Design the piston for a double-acting air cylinder of 50.8 mm bore, which pushes up to 1,620 N at 8 bar and must travel 63.5 mm between two flat stop faces 83.5 mm apart. Each stop face has a central opening 23 mm across and a bleed hole whose inner edge is 15.1 mm from the axis, which must stay open at the end of the stroke. Measured from the piston's front face, the rod enters with a 12.65 mm pilot 6 mm long, then a 7/16-20 thread that runs out through the back; 19.05 mm sleeves bear on both faces, the rear one as a lock nut, locking compound seals the thread against air, and the stock seals are two U-cups 42.86 × 50.8 × 4 mm and a split wear band 3.2 mm wide and 1.6 mm thick.

The stops and stroke fix the length: 83.5 − 63.5 = 20 mm. The piston is turned from 6061-T6, with grooves, pilot and thread cut in one chucking so that the seals run true to the rod.

The body is 50.3 mm across, 0.25 mm clear of the bore on each side. The wear band in the middle, on a 47.5 mm root, stands beyond the body and keeps aluminium off aluminium. A U-cup groove 4.4 mm wide lies on either side of it, one cup for each direction of pressure. Lands of 1.6 mm separate the grooves.

Each end has a hub 30 mm across and 0.7 mm high. It lands on the stop inside the bleed hole, so trapped air can still leave. The contact ring outside the 23 mm opening is about 290 mm², which gives 5.6 MPa at 1,620 N.

The pilot bore is 12.7 mm and 7 mm deep, 1 mm deeper than the rod's pilot. The thread takes the remaining 13 mm.

The model, in CadQuery:

```python
"""Piston, with its rear face at z = 0 and its front face at z = 20. Its hubs meet the stop faces and keep the bleed holes open."""

import cadquery as cq

LEAD_IN = 0.4  # chamfer on bores and shaft ends
ROD_THREAD = 11.112
BORE = 50.8
STROKE = 63.5
TUBE_L = 90.5
SPIGOT_L = 3.5
PISTON_L = TUBE_L - 2 * SPIGOT_L - STROKE
PISTON_D, HUB_D, HUB_L, PISTON_LAND = 50.3, 30, 0.7, 1.6
CUP_ROOT = 42.86
CUP_GROOVE_W = 4.4
BAND_ROOT = 47.5
BAND_GROOVE_W = 3.4
PILOT_D, PILOT_L = 12.7, 6
CUP_GROOVES = (HUB_L + PISTON_LAND, PISTON_L - HUB_L - PISTON_LAND - CUP_GROOVE_W)
BAND_GROOVE = (PISTON_L - BAND_GROOVE_W) / 2


def groove(inner_d, outer_d, start, width):
    """A ring or a ring groove."""
    return cq.Workplane("XY", origin=(0, 0, start)).circle(outer_d / 2).circle(inner_d / 2).extrude(width)


hub = cq.Workplane("XY").circle(HUB_D / 2).extrude(PISTON_L)
piston = (
    cq.Workplane("XY", origin=(0, 0, HUB_L))
    .circle(PISTON_D / 2)
    .extrude(PISTON_L - 2 * HUB_L)
    .edges("%CIRCLE")
    .chamfer(LEAD_IN)
    .union(hub)
)
for start in CUP_GROOVES:
    piston = piston.cut(groove(CUP_ROOT, BORE, start, CUP_GROOVE_W))
piston = piston.cut(groove(BAND_ROOT, BORE, BAND_GROOVE, BAND_GROOVE_W))
piston = (
    piston.faces(">Z")
    .workplane(origin=(0, 0, PISTON_L))
    .hole(ROD_THREAD)
    .faces(">Z")
    .workplane(origin=(0, 0, PISTON_L))
    .hole(PILOT_D, PILOT_L + 1)
    .faces(">Z")
    .edges(cq.selectors.RadiusNthSelector(0))
    .chamfer(LEAD_IN)
)

result = piston
```
